The electrical entry on a servo's side wall is a stack of parts, and this plate lies under its round neck and spreads the screws' load over a softer packing.

From the centre of the entry: M3 screws at 20 mm above and below, and at 9 mm to each side. The neck on top is 27 mm across. The upper screw's head, 5.7 mm across, bears directly on this plate, and so does an 8 mm spacer round the lower one. The connector's solder cups, a group 12.1 mm high and 3.8 mm wide, reach 2 mm below the neck with their wires, and the neck's own window is 11.4 × 20 mm.

Pushing the plug home takes about 30 N. The place is dry but dusty and in plain view. 300 a year.

All it has to do is lie flat under four small screws, so it is a flat blank: 2 mm 5052-H32 sheet, laser cut, tumbled and primed against corrosion.

The outline is a lozenge. A 14.5 mm radius in the middle stands 1 mm proud of the neck all round, and 5 mm radii round the end screws support the screw head and the spacer. Straight tangents join them, which saves metal that would carry nothing.

The window repeats the neck's 11.4 × 20 mm with 3 mm corners, so the wires meet no step. The cups end level with the plate's underside. Between window and side screws 1.6 mm of metal remains, enough for a part that is only pressed. The 3.4 mm holes leave the screws free to find their threads.

The model, in CadQuery:

```python
"""Socket flange."""

import math
import cadquery as cq


def polar(centre, radius, angle):
    return centre[0] + radius * math.cos(math.radians(angle)), centre[1] + radius * math.sin(math.radians(angle))


ORIGIN = (0, 0)
ENTRY_SCREWS = 20
LOZENGE_R, LOZENGE_END_R = 14.5, 5
LOZENGE_T = 2
WINDOW_W, WINDOW_H, WINDOW_R, NECK_SCREWS = 11.4, 20, 3, 9  # the way of the harness, and a screw on each side of it

ENTRY_HOLES = [(0, ENTRY_SCREWS), (0, -ENTRY_SCREWS), (NECK_SCREWS, 0), (-NECK_SCREWS, 0)]
top, bottom = ENTRY_HOLES[:2]

# direction from each centre to where the straight flanks touch its arc
touch = math.degrees(math.asin((LOZENGE_R - LOZENGE_END_R) / ENTRY_SCREWS))

window = (
    cq.Workplane("XY")
    .box(WINDOW_W, WINDOW_H, LOZENGE_T, centered=(True, True, False))
    .edges("|Z")
    .fillet(WINDOW_R)
)

plate = (
    cq.Workplane("XY")
    .moveTo(*polar(ORIGIN, LOZENGE_R, -touch))
    .threePointArc((LOZENGE_R, 0), polar(ORIGIN, LOZENGE_R, touch))
    .lineTo(*polar(top, LOZENGE_END_R, touch))
    .threePointArc((0, ENTRY_SCREWS + LOZENGE_END_R), polar(top, LOZENGE_END_R, 180 - touch))
    .lineTo(*polar(ORIGIN, LOZENGE_R, 180 - touch))
    .threePointArc((-LOZENGE_R, 0), polar(ORIGIN, LOZENGE_R, 180 + touch))
    .lineTo(*polar(bottom, LOZENGE_END_R, 180 + touch))
    .threePointArc((0, -ENTRY_SCREWS - LOZENGE_END_R), polar(bottom, LOZENGE_END_R, -touch))
    .close()
    .extrude(LOZENGE_T)
    .cut(window)
    .faces(">Z")
    .workplane(origin=(0, 0, 0))
    .pushPoints(ENTRY_HOLES)
    .hole(3.4)
)

result = plate
```
